The right side of a robot's upper arm needs a removable lid over its cables. Measure x forward and z up from the lower joint, y outward from the mid-plane, mm.

The milled joint lies at y = 68 up to z = 153, then rises through 80 (z 178) and 86 (z 205) to 88 from z = 245 up. A step bounds it below, a shallow R170 curve lowest at about z = 129. Elsewhere it runs out to the surface.

M3 threads (x, z, y): (±61, 340, 86.5), (33, 183, 78), (−75, 190, 80), (15, 158, 66.5), in Ø10.5 spot faces.

The outside continues the arm: y = 78 at z 135, 92 at 165, 101 at 202, 103 at 242 to 290, then 102 on an R74 end round z 340.

A cable loop of R42 round z 340 reaches y = 96.2. IP40; white; 1,500 yearly.

The cables decide the wall. Inside a 2.5 mm skin the crowned face leaves about 1 mm over the loop; at 4 mm the lid would press on moving cables. White ABS, injection moulded, gives that thin curved shell at 1,500 a year without painting.

The joint follows the arm's flare in straight facets. The lid's edge follows the same facets and lies on the rim all round, so no gasket is needed for IP40.

Only the lower edge meets a step. There the lid has a 2.5 mm end wall, about 0.4 mm off the casting at the joint, with R1.25 inside and a sharp outer edge for a flush seam. The mould's gate is on this edge.

Five bosses of Ø9.6 stand in the spot faces at their different heights, all parallel to y, so the mould opens in one direction. Each has a Ø6.4 well that hides the screw head and leaves 2.5 mm under it.

The model, in FreeCAD:

```python
"""Harness cover. X is forward and Z up from the lower joint, as in the brief; Y points to the robot's left, so the lid lies at negative Y and the brief's outward y is -Y."""

import math
import FreeCAD as App
import Part
from FreeCAD import Vector

Y = Vector(0, 1, 0)
OUT = Vector(0, -1, 0)  # the way the cover comes off


def polar(radius, degrees):
    return radius * math.cos(math.radians(degrees)), radius * math.sin(math.radians(degrees))


CLEAR = {2.5: 3, 3: 3.4, 4: 4.5, 5: 5.5, 6: 6.6, 8: 9}
DRAFT = 1.2
UPPER_ARM = 340


def across(x, z, radius, tilt):
    """The two ends of a barrel's diameter in the side view."""
    dx, dz = polar(radius, tilt)
    return x + dx, z + dz, x - dx, z - dz


HUB_R = 83.5
ARM_ROWS = [(*across(0, 0, HUB_R, 18), 59.5, 3, DRAFT, 2, 89.3), (67, 54, -87, 25, 59.5, 3, DRAFT, 2, 89.3), (58, 82, -91, 80, 60, 4, DRAFT, 2, 89),
            (52, 108, -92, 110, 66, 6, DRAFT, 3, 87), (48, 135, -92, 135, 78, 8, DRAFT, 3, 85), (46, 165, -91, 165, 92, 10, DRAFT, 4, 83),
            (48, 202, -88, 204, 101, 11, DRAFT, 4, 82), (53, 242, -84, 250, 103, 12, DRAFT, 4, 82), (64, 290, -79, 304, 103, 12, DRAFT, 4, 82),
            (*across(0, UPPER_ARM, 74, -8), 102, 12, DRAFT, 4, 82)]
COVER_WALL, SIDE_SEAM, COVER_M = 2.5, 0.3, 3  # a cover lies all round on a milled rim, and its end wall stands in a milled step
COVER_BOSS = 9.6
COVER_WELL = 6.4
COVER_FILLET = COVER_WALL / 2  # inside, where the end wall meets the skin
COVER_DRAFT = 0.7

# rim: the joint as (z, outward y); plan: the outline as (x, z, corner radius); feet: where the screws hold it down, as (x, z, outward y)
ARM_RIM = [(70, 68), (153, 68), (178, 80), (205, 86), (245, 88), (480, 88)]  # level at its lower end, where the step is milled
ARM_PLAN = [(-110, 143, 5), (-25, 126, 170), (70, 145, 5), (100, 440, 5), (-110, 440, 5)]
ARM_FEET = [(61, UPPER_ARM, 86.5), (-61, UPPER_ARM, 86.5), (33, 183, 78), (-75, 190, 80), (15, 158, 66.5)]
COLUMN_LOW = min(y for _, y in ARM_RIM) - 8
COLUMN_HEIGHT = 70


def section(row, wall):
    """The points of a section's twelve arcs, set in by wall."""
    x0, z0, x1, z1, half, corner, *turns = row
    first, second = Vector(x0, 0, z0), Vector(x1, 0, z1)
    middle, along = (first + second) * 0.5, (first - second).normalize()
    depth, half, corner = (first - second).Length / 2 - wall, half - wall, max(corner - wall, 2)
    turns = [math.radians(t) for t in (*turns, 90)]
    spans = list(zip(turns, turns[1:]))
    du = [math.cos(a) - math.cos(b) for a, b in spans]
    dy = [math.sin(b) - math.sin(a) for a, b in spans]
    u, y, det = depth - corner * du[1], half - corner * dy[1], du[0] * dy[2] - du[2] * dy[0]
    radii = ((u * dy[2] - y * du[2]) / det, corner, (y * du[0] - u * dy[0]) / det)
    quarter = [(depth, 0)]
    for radius, (a, b) in zip(radii, spans):
        u, y = quarter[-1]
        quarter += [(u - radius * (math.cos(a) - math.cos(t)), y + radius * (math.sin(t) - math.sin(a))) for t in ((a + b) / 2, b)]
    left = quarter + [(-u, y) for u, y in quarter[-2::-1]]
    return [middle + along * u + Y * y for u, y in left + [(u, -y) for u, y in left[-2::-1]]]


def arcs(points):
    """Arcs through each three points, end to end."""
    return [Part.Arc(*points[k:k + 3]).toShape() for k in range(0, len(points) - 1, 2)]


def even(rows, barrels, count):
    """Rows at even steps, on curves that never overshoot the given rows and meet a barrel along its tangent."""
    pairs = list(zip(rows, rows[1:]))
    steps = [(math.dist(a[:2], b[:2]) + math.dist(a[2:4], b[2:4])) / 2 for a, b in pairs]
    rates = [[(v - u) / h for u, v in zip(a, b)] for (a, b), h in zip(pairs, steps)]
    slopes = [rates[0], *([2 * p * q / (p + q) if p * q > 0 else 0 for p, q in zip(a, b)] for a, b in zip(rates, rates[1:])), rates[-1]]
    for end in barrels:
        normal = Vector(rows[end][3] - rows[end][1], rows[end][0] - rows[end][2], 0).normalize()
        ways = [normal * normal.dot(Vector(slopes[end][k], slopes[end][k + 1], 0)) for k in (0, 2)]
        slopes[end] = [ways[0].x, ways[0].y, ways[1].x, ways[1].y, 0, 0, 0, 0, 0]
    starts, out = [sum(steps[:i]) for i in range(len(steps) + 1)], []
    for s in (starts[-1] * i / count for i in range(count + 1)):
        k = max(i for i in range(len(steps)) if starts[i] <= s)
        t, h = (s - starts[k]) / steps[k], steps[k]
        out.append([(1 + 2 * t) * (1 - t) ** 2 * a + t * (1 - t) ** 2 * h * p + t * t * (3 - 2 * t) * b + t * t * (t - 1) * h * q
                    for a, b, p, q in zip(rows[k], rows[k + 1], slopes[k], slopes[k + 1])])
    return out


def lofted(rows, wall, barrels, count):
    """A smooth solid through the rows; barrels names the ends (0, -1) that close in half a turn about Y."""
    sections = [section(row, wall) for row in even(rows, barrels, count)]
    body = Part.makeLoft([Part.Wire(arcs(points)) for points in sections], True, False, False, 8)
    for end in barrels:
        points, inward = sections[end], sections[1 if end == 0 else -2]
        half = points[18:24] + points[:7]
        middle = (points[0] + points[12]) * 0.5
        outward = (points[0] - middle).cross(middle - (inward[0] + inward[12]) * 0.5).normalize()
        face = Part.Face(Part.Wire([*arcs(half), Part.makeLine(half[-1], half[0])]))
        body = body.fuse(face.revolve(middle, Y * round(outward.y), 180))
    return body


def skin(wall=0):
    """The outer shape of the arm; with wall, the room inside it."""
    return lofted(ARM_ROWS, wall, (0, -1), 24)


def outline(corners, height, inset):
    """A wire at a height outward, from (x, z, corner radius), set in by inset."""
    edges, last = [], None
    points = [Vector(x, -height, z) for x, z, _ in corners]
    for k, (_, _, radius) in enumerate(corners):
        before = (points[k] - points[k - 1]).normalize()
        after = (points[(k + 1) % len(points)] - points[k]).normalize()
        n0, n1 = Vector(before.z, 0, -before.x), Vector(after.z, 0, -after.x)
        n = (n0 + n1).normalize()
        centre = points[k] - n * (radius / n.dot(n0))
        start, mid, end = [centre + way * (radius - inset) for way in (n0, n, n1)]
        if last is None:
            first = start
        else:
            edges.append(Part.makeLine(last, start))
        edges.append(Part.Arc(start, mid, end).toShape())
        last = end
    edges.append(Part.makeLine(last, first))
    return Part.Wire(edges)


def under_rim():
    """All that lies on the link's side of the cover's joint."""
    rim = [*ARM_RIM, (ARM_RIM[-1][0], -150), (ARM_RIM[0][0], -150), ARM_RIM[0]]
    return Part.Face(Part.makePolygon([Vector(-500, -y, z) for z, y in rim])).extrude(Vector(1000, 0, 0))


def over_plan(inset):
    """The column over the cover's outline."""
    narrowing = COLUMN_HEIGHT * math.tan(math.radians(COVER_DRAFT))
    return Part.makeLoft([outline(ARM_PLAN, COLUMN_LOW, inset),
                          outline(ARM_PLAN, COLUMN_LOW + COLUMN_HEIGHT, inset + narrowing)], True, True)


def cover_hollow():
    """The room under the cover's skin, up to its end wall."""
    room = skin(COVER_WALL).common(over_plan(SIDE_SEAM + COVER_WALL))
    # the end wall's edges lie below z = 150; those on the floor and the two upright ones within the wall stay sharp
    wall_edges = [e for e in room.Edges
                  if e.CenterOfMass.z < 150 and e.CenterOfMass.y < -COLUMN_LOW - 0.1
                  and not (e.BoundBox.XLength < 1 and -80 < e.CenterOfMass.x < 30)]
    return room.makeFillet(COVER_FILLET, wall_edges)


places = [Vector(x, -y, z) for x, z, y in ARM_FEET]

# the outer body, all that the core takes from it, and the wells and holes of its screws
outer = skin().common(over_plan(SIDE_SEAM))
boss_r = COVER_BOSS / 2
bosses = [Part.makeCone(boss_r, boss_r + 30 * math.tan(math.radians(COVER_DRAFT)), 30, p, OUT) for p in places]
core = under_rim().fuse(cover_hollow()).cut(bosses)

r, well = CLEAR[COVER_M] / 2, COVER_WELL / 2
holes = [Part.makeCylinder(r, COVER_WALL, p, OUT) for p in places]
wells = [Part.makeCone(well, well + 0.5, 35 - COVER_WALL, p + OUT * COVER_WALL, OUT) for p in places]

result = outer.cut(core).cut(holes + wells)
Part.show(result)
```
